- First reduction in a 24 V gear motor, 20:1, running at up to 300 rpm both ways.
- Worm: polished steel, not hardened, single start, module 0.5, 20°, pitch diameter 5.8, tips 6.4, lead angle 4.93° right hand. Its axis crosses at 90°, 7.9 mm from this wheel's axis.
- Sits on a knurled spigot, 6.03 mm across and 3.6 long, against a shoulder; the worm's axis lies at the spigot's mid-length.
- A fixed post faces the free end of the spigot, 0.15 mm away.
- 0.1 N m in a jam. Greased once, 250 running hours.
- Yearly need: 100,000.

Worm teeth slide far more than they roll, so against a steel worm I choose phosphor bronze. A single start and 20:1 give 20 teeth, with a 10 mm pitch diameter that matches the 7.9 mm centres.

The teeth are plain helical, hobbed at the worm's 4.93° lead angle. A throated wheel would touch along a line, but it would have to be set exactly on the worm's axis; this one tolerates the end play. The price is contact at a spot, which must bed in under grease, and its life is to be tested.

The width is 3.6 mm, the whole spigot, with open faces for the hob to run out. A jam puts 100/5 = 20 N on a tooth, about 37 MPa at the root. The bore is 6 mm, 0.03 tight on the knurl, with a 0.3 mm chamfer on the side that goes on first. Between bore and tooth roots 1.4 mm of bronze remains.

The model, in CadQuery:

```python
"""Worm wheel. Helical, right hand; the first tooth lies on +x at half the width."""

from math import acos, atan, cos, degrees, pi, radians, sin, tan
import cadquery as cq

PRESSURE_ANGLE = 20
BACKLASH = 0.03
FINE = 0.5
WHEEL_TEETH = 20
WORM_PD = 5.8
LEAD_ANGLE = degrees(atan(FINE / WORM_PD))  # under 5 degrees: at rest it locks itself
LEAD_IN = 0.3
WHEEL_W = 3.6
WHEEL_BORE = 6


def polar(radius, angle):
    return radius * cos(radians(angle)), radius * sin(radians(angle))


def tip_diameter(module, teeth, shift=0):
    return module * (teeth + 2 + 2 * shift)


def gear_outline(module, teeth, shift=0):
    """Involute teeth with rounded roots; the first tooth lies on +x."""
    alpha, pitch_r = radians(PRESSURE_ANGLE), module * teeth / 2
    base_r, tip_r = pitch_r * cos(alpha), tip_diameter(module, teeth, shift) / 2
    root_r = tip_r - 2.25 * module
    thickness = module * (pi / 2 + 2 * shift * tan(alpha)) - BACKLASH

    def half_tooth(r):
        pressure = acos(min(1, base_r / r))
        return degrees(thickness / (2 * pitch_r) + tan(alpha) - alpha - tan(pressure) + pressure)

    radii = [root_r + module * height for height in (0.25, 0.6, 1, 1.6, 2.25)]
    outline = cq.Workplane("XY")
    for n in range(teeth):
        at, step = 360 * n / teeth, 360 / teeth
        rising = [polar(r, at - half_tooth(r)) for r in radii]
        falling = [polar(r, at + half_tooth(r)) for r in reversed(radii)]
        outline = (
            outline.spline(rising)
            .threePointArc(polar(tip_r, at), falling[0])
            .spline(falling)
            .threePointArc(polar(root_r, at + step / 2), polar(radii[0], at + step - half_tooth(radii[0])))
        )
    return outline.close()


twist = degrees(WHEEL_W * tan(radians(LEAD_ANGLE)) / (FINE * WHEEL_TEETH / 2))
wheel = (
    gear_outline(FINE, WHEEL_TEETH)
    .twistExtrude(WHEEL_W, twist)
    .rotate((0, 0, 0), (0, 0, 1), -twist / 2)
    .faces(">Z")
    .workplane(origin=(0, 0, WHEEL_W))
    .cskHole(WHEEL_BORE, WHEEL_BORE + 2 * LEAD_IN, 90)
)

result = wheel
```
